A 3U rack drawer needs its visible front, which also carries the lock. Quantity: 1,000 a year.

Set the origin at the rack centreline, rail front face and middle of the 3U space, with y inward.

- 3U is 133.35 mm; panels above and below may use their full height.
- The housing's mounting ears have their front at y = −2. Their screw heads are 12 mm across, at x = ±232.55, and must stay reachable with the drawer shut.
- The cam lock has a 19 mm barrel with flats 16 mm apart. Its cam starts 13.5 mm behind the front's outer face, and reaches 20 mm from the lock's axis.
- The cam turns up behind a housing lip that has its back at y = 0 and its lower edge at z = 56.3. The housing's top is at z = 64.3 inside.
- The drawer body's front wall is 406 mm wide, and gets joined to the back of this part.
- Bow handle: two M4 screws at x = ±48, z = −47.

The lock's length places this part. With the outer face at y = −13, the cam starts at y = 0.5 and slips behind the lip with 0.5 mm of play.

The lock's height follows from the cam. At z = 42.3 the tip rises to 62.3, which overlaps the lip by 6 mm and stays 2 mm below the housing's top. The hole has two flats, 0.3 mm over the barrel's size, so the barrel cannot turn with the key.

I make it from 2 mm S235 sheet, laser-cut and folded, spot-welded to the drawer body and then powder-coated. All four edges turn back to a depth of 10 mm. They stiffen the plate, hide the gap behind it, and stop 1 mm before the mounting ears.

The face is 441 mm wide, which leaves 6 mm beside the rack screw heads, and 132.55 mm high to clear neighbouring panels.

The model, in CadQuery:

```python
"""Drawer front."""

import cadquery as cq

THICK = 2
RELIEF = 1  # a flange stops this far short of the next bend
CLEAR = {4: 4.5, 5: 5.5, 6: 6.6, 10: 11}
U = 44.45
PANEL_GAP = 0.8
LOCK_DROP, LOCK_D, LOCK_FLATS, LOCK_L = 24, 19, 16, 13.5
CAM_Y = THICK + 0.5
FRONT_W = 441
FRONT_D = 10
PULL_HOLES = 96
PULL_Z = -47
FRONT_Y = CAM_Y - THICK - LOCK_L


def panel_h(units):
    return units * U - PANEL_GAP


def between(length, t):
    """Length of a flange between two bends."""
    return length - 2 * (2 * t + RELIEF)


def channel(plane, width, base, edge, t, length):
    """A bent U, with its legs reaching from base to edge, half of its length to each side of the plane."""
    a, b = -width / 2, width / 2
    return (
        cq.Workplane(plane)
        .moveTo(a, edge)
        .lineTo(a, base + 2 * t)
        .tangentArcPoint((a + 2 * t, base), relative=False)
        .lineTo(b - 2 * t, base)
        .tangentArcPoint((b, base + 2 * t), relative=False)
        .lineTo(b, edge)
        .lineTo(b - t, edge)
        .lineTo(b - t, base + 2 * t)
        .tangentArcPoint((b - 2 * t, base + t), relative=False)
        .lineTo(a + 2 * t, base + t)
        .tangentArcPoint((a + t, base + 2 * t), relative=False)
        .lineTo(a + t, edge)
        .close()
        .extrude(length / 2, both=True)
    )


DRAWER_TOP = panel_h(3) / 2
DRAWER_LOCK = DRAWER_TOP - LOCK_DROP

front = channel("XY", FRONT_W, FRONT_Y, FRONT_Y + FRONT_D, THICK, between(panel_h(3), THICK)).union(
    channel("ZY", panel_h(3), FRONT_Y, FRONT_Y + FRONT_D, THICK, between(FRONT_W, THICK))
)

pull_holes = (
    cq.Workplane("XZ", origin=(0, FRONT_Y, 0))
    .pushPoints([(-PULL_HOLES / 2, PULL_Z), (PULL_HOLES / 2, PULL_Z)])
    .circle(CLEAR[4] / 2)
    .extrude(THICK, both=True)
)

lock_plane = cq.Workplane("XZ", origin=(0, FRONT_Y, DRAWER_LOCK))
double_d = (
    lock_plane.circle((LOCK_D + 0.3) / 2)
    .extrude(THICK, both=True)
    .intersect(lock_plane.rect(LOCK_FLATS + 0.3, 2 * LOCK_D).extrude(2 * THICK, both=True))
)

result = front.cut(pull_holes).cut(double_d)
```
